A motor's front bearing has to stay in its seat when the shaft is pushed inward. This part holds the bearing's outer ring from behind.

With the bearing's rear face as datum:
- The bearing is 80 mm outside. Its outer ring is solid down to 69.6 mm; inside that are the shield and the turning inner ring.
- The aluminium boss around it ends 0.25 mm lower (0.07 to 0.31 at the limits). It has four M4 threads, 9 mm deep, on a 92 mm circle at 45° to the axes.
- A turning ring, 98 mm across, passes 6 mm behind the datum.
- Coils fill the space outside radius 53.
- Inward push: allow 500 N. Temperature about 100 C.

Quantity: 3,000 a year.

A flat ring does the job, and at 3,000 a year laser cutting saves a blanking tool. I use S355, zinc plated.

The bore is 72 mm. It covers the outer ring's face by 4 mm all round and stays clear of the bearing's shield. The body is 89 mm across, with four ears of 5.5 mm radius for the screws. The ears reach radius 51.5, inside the coils' 53, and blend into the body with 4 mm fillets.

Thickness is a matter of room and stiffness. At 2.5 mm, an M4 button head 2.2 high ends at 4.7, which leaves 1.3 to the turning ring. Because the bearing stands proud, the screws bend the ears down toward the boss and the plate acts as a stiff spring on the ring. It therefore clamps at both ends of the 0.07 to 0.31 range. The 500 N push adds only 125 N a screw.

The part in FreeCAD (millimetres):

```python
"""Bearing retainer."""

import math
import FreeCAD as App
import Part
from FreeCAD import Vector

CAP_HOLE = 4.5
RETAINER_T = 2.5
RETAINER_ID = 72
RETAINER_D = 89
RETAINER_PCD = 92
RETAINER_EAR = 11
EAR_FILLET = 4


def polar(radius, degrees):
    return Vector(radius * math.cos(math.radians(degrees)), radius * math.sin(math.radians(degrees)), 0)


def corners_of(pcd):
    return [polar(pcd / 2, 45 + 90 * k) for k in range(4)]


def fillet_arc(start, end, centre):
    middle = centre + (start + end - centre * 2).normalize() * EAR_FILLET
    return Part.Arc(start, middle, end).toShape()


rim_r = RETAINER_D / 2
ear_r = RETAINER_EAR / 2
ear_at = RETAINER_PCD / 2

# Angle between an ear and the centres of the fillets beside it
fillet_at = rim_r + EAR_FILLET
spread = math.degrees(math.acos(
    (fillet_at**2 + ear_at**2 - (ear_r + EAR_FILLET)**2) / (2 * fillet_at * ear_at)))

edges = []
for k, ear in enumerate(corners_of(RETAINER_PCD)):
    angle = 45 + 90 * k
    before = polar(fillet_at, angle - spread)
    after = polar(fillet_at, angle + spread)
    ear_start = ear + (before - ear) * (ear_r / (ear_r + EAR_FILLET))
    ear_end = ear + (after - ear) * (ear_r / (ear_r + EAR_FILLET))
    rim_start = polar(rim_r, angle + spread)
    edges += [
        fillet_arc(polar(rim_r, angle - spread), ear_start, before),
        Part.Arc(ear_start, polar(ear_at + ear_r, angle), ear_end).toShape(),
        fillet_arc(ear_end, rim_start, after),
        Part.Arc(rim_start, polar(rim_r, angle + 45), polar(rim_r, angle + 90 - spread)).toShape(),
    ]

flat = Part.Face(Part.Wire(edges))
plate = flat.extrude(Vector(0, 0, RETAINER_T))

plate = plate.cut(Part.makeCylinder(RETAINER_ID / 2, RETAINER_T + 2, Vector(0, 0, -1)))
for corner in corners_of(RETAINER_PCD):
    plate = plate.cut(Part.makeCylinder(CAP_HOLE / 2, RETAINER_T + 2, corner - Vector(0, 0, 1)))

result = plate
Part.show(result)
```
